This piece fixes the rear slide bar of a mower's track frame, whose width can be changed. Points are (forward of the sprocket's axis, above the ground) in mm.

Requirements:
- Hold a 60 mm bar that stands square to it at (−236, 215).
- Bolt to the frame's 12 mm plate by four M12 on a 90 mm square about the bar, and come off for repair.
- Stay flat round the bar on the inboard face too: at the narrowest width the slide's bush, 80 mm across, comes within 2 mm of it.
- Carry 5 kN upward, acting 138 mm outboard.
- Continue the plate's 32 mm lashing eye at (−230, 314), for 10 kN.
- Support the edge of a 3 mm sheet guard that runs from (−285, 303) over (−172, 342) to (30, 336).
- Give a 6 mm upright foot plate a straight edge at −299, from 166 to 246 high.
- Stay clear of the drive motor, which fills everything below 261 from −86 forward.

It works outdoors in mud, and 200 a year are needed.

One plate can do all four jobs, because bar, eye and guard lie in nearly the same plane. It is laser-cut from 12 mm S355.

The bar passes through a 60.3 mm hole and is welded in on both faces. The welds are dressed flush, because one face beds on the frame's plate and the bush comes within 2 mm of the other. A plain hole would have no room for them, so it has a 5 mm chamfer on each face, milled after the laser; 2 mm of the bore is left between the two. The 5 kN load makes 5 × 138 = 0.69 kNm. Two bolts, 90 mm from the other pair, take 3.8 kN each, which is light work for M12.

At the lashing eye, this plate and the frame's make 24 mm together. With 18 mm of metal above the hole, 10 kN shears 2 × 18 × 24 mm², or 12 MPa.

The eye is strong enough, but it can be used only if the guard leaves it free: the guard's sheet crosses it on the inboard side at 322 mm, 8 mm above its centre, and with a plain edge bars a shackle from closing round the plate's edge. A notch in that edge, 60 mm long and 40 mm deep and centred on the eye, is therefore asked of the guard's designer. It has to be cut before the two are welded.

A finger reaches forward to 28 mm beside the guard's edge, so the guard can be welded along it and needs no bracket. The finger's underside rises from 290 to 306 mm, well over the motor. The rear edge is straight where the foot plate is welded.

Hands meet this edge when lashing the machine down, so the outline is broken by 0.3 mm. The eye's inboard rim would cut the same hands, and is broken by 0.3 mm too. The outboard rim gets the same, so that one plate fits the left and the right frame.

The part in build123d (millimetres):

```python
"""Rear flange. Carries the rear slide bar and, on its finger, the motor guard; it doubles the tie eye."""

import math
from build123d import *

SIDES = (-1, 1)
CLEAR = {3: 3.4, 4: 4.5, 5: 5.5, 6: 6.6, 8: 9, 10: 11, 12: 13.5, 16: 17.5}  # clearance hole of each screw
EDGE_BREAK = 0.3  # on the cut edges that a hand meets


def grid(centre, along, across):
    return [(centre[0] + i * along / 2, centre[1] + j * across / 2) for i in SIDES for j in SIDES]


TAIL_TOP = 348
TIE_EYE = (-230, 314)
TIE_EYE_D = 32
GUIDE_AT = [(-236, 215), (700, 165)]
SLIDE_D = 60
SLIDE_FLANGE_T = 12
SLIDE_BOLT_PITCH = 90
WELD_CHAMFER = 5  # room on each face for the slide bar's weld, which is dressed flush
CUT = Mode.SUBTRACT


def outline(corners, mode=Mode.ADD):
    """Adds the face within the corners to the sketch; a corner with a radius is rounded."""
    points, runs = [Vector(c[0], c[1]) for c in corners], []
    for k, corner in enumerate(corners):
        here = points[k]
        back, on = (points[k - 1] - here).normalized(), (points[(k + 1) % len(points)] - here).normalized()
        if len(corner) < 3 or not corner[2]:
            runs.append([here])
            continue
        half = math.radians(back.get_angle(on)) / 2
        reach, sag = corner[2] / math.tan(half), corner[2] / math.sin(half) - corner[2]
        runs.append([here + back * reach, here + (back + on).normalized() * sag, here + on * reach])
    edges = []
    for run, following in zip(runs, runs[1:] + runs[:1]):
        if len(run) == 3:
            edges.append(Edge.make_three_point_arc(*run))
        if (following[0] - run[-1]).length > 1e-6:
            edges.append(Edge.make_line(run[-1], following[0]))
    face = Face(Wire(edges))
    add(face if face.normal_at().Z > 0 else -face, mode=mode)


def discs(d, centres, mode=Mode.ADD):
    with Locations(*centres):
        Circle(d / 2, mode=mode)


def holes(d, centres):
    discs(d, centres, CUT)


def break_cut_edges(part, t, size):
    """Chamfers the outline and the cut-outs of a flat or folded sheet, except round holes, on both faces; a size of 0 leaves the blank as cut."""
    if not size:
        return
    normals = {}
    for face in part.faces():
        for edge in face.edges():
            normals.setdefault(edge, []).append(face.normal_at(edge @ 0.5))
    skins = [face for face in part.faces() if face.area > t * sum(edge.length for edge in face.edges()) / 2]
    chamfer([edge for face in skins for edge in face.edges() if not edge.is_closed and normals[edge][0].dot(normals[edge][-1]) < 0.99], size)


def chamfer_rims(part, d, size):
    """Chamfers the round holes of one diameter on both faces; a size of 0 leaves them as cut."""
    if size:
        chamfer([edge for edge in part.edges().filter_by(GeomType.CIRCLE) if abs(edge.radius - d / 2) < 0.01], size)


edge_break = EDGE_BREAK

with BuildPart() as part:
    with BuildSketch(Plane.YZ):
        outline([(-299, 150, 15), (-299, 292, 20), (-266, TAIL_TOP, 30), (-150, TAIL_TOP, 100), (28, 338, 6), (28, 306, 10), (-165, 290, 30), (-165, 150, 15)])
        holes(SLIDE_D + 0.3, GUIDE_AT[:1])
        holes(CLEAR[12], grid(GUIDE_AT[0], SLIDE_BOLT_PITCH, SLIDE_BOLT_PITCH))
        holes(TIE_EYE_D, [TIE_EYE])
    extrude(amount=SLIDE_FLANGE_T)
    break_cut_edges(part.part, SLIDE_FLANGE_T, edge_break)
    chamfer_rims(part.part, TIE_EYE_D, edge_break)
    chamfer_rims(part.part, SLIDE_D + 0.3, WELD_CHAMFER)

result = part.part
```
